Where the lapping machine's vertical quill passes through the steel bridge, a rubber boot keeps slurry off it. Please design the piece that lines the hole and gives the boot's upper end something to hold.

The datum is the bridge's top face. The bridge is 38 mm thick and its bore is 95 mm. The quill is 87.96 mm in diameter, hard chromed, and slides up to 197 mm up and down on the same axis. It is guided elsewhere and must not be guided here. The boot's cuff has a 95 mm bore and is 15 mm long. It hangs just below the bridge and is held by a 9 mm hose clamp.

Above the bridge there is 15 mm of height before the carriage comes down, and a diameter of 180 mm. The boot pulls downward only lightly. Expect splashes, and a build of 25 a year.

The piece is a flanged sleeve that fills the gap between bore and quill. Its 89 mm hole leaves 0.5 mm round the quill, so it does not guide. If the quill ever brushes it, acetal will not score the chrome, and splashes do not corrode it.

That leaves a wall of 3 mm. The outside is 95.05 mm, a light press in the 95 mm bore, with a 1 mm taper at the lower end to start it. Acetal loses those 0.05 mm within about 5 K of cooling. So a 109 mm flange, 5 mm thick, lies on the bridge and takes the boot's pull. It uses a third of the height available.

Below the flange the sleeve is 56 mm long. It passes the 38 mm bridge and stands out 18 mm, enough for the 15 mm cuff and its clamp.

It is turned, bored and parted from tube in one chucking, so bore and seat run true.

The model, in OpenSCAD:

```openscad
// Boot collar. Lines the bridge's bore and carries the boot's upper cuff.
// z = 0 is its lower end; the bridge's top face, the datum, lies at z = 56.
// Sizes that end in _Z are heights over the floor.

$fn = 96;

TIGHT = 0.05;  // goes onto a pressed shaft
BRIDGE_Z = 1475;
BRIDGE_T = 38;
HOOD_Z = BRIDGE_Z + BRIDGE_T;
QUILL_D = 88;
BOOT_COLLAR_D = 95;
BOOT_COLLAR_Z = 1457;

length = HOOD_Z - BOOT_COLLAR_Z;
hole = QUILL_D + 1;

// Revolves a section given as [diameter, z].
module turned(points) {
    rotate_extrude()
        polygon([for (p = points) [p[0] / 2, p[1]]]);
}

turned([
    [hole, 0],
    [BOOT_COLLAR_D - 2, 0],
    [BOOT_COLLAR_D + TIGHT, 1],
    [BOOT_COLLAR_D + TIGHT, length],
    [BOOT_COLLAR_D + 14, length],
    [BOOT_COLLAR_D + 14, length + 5],
    [hole, length + 5]
]);
```
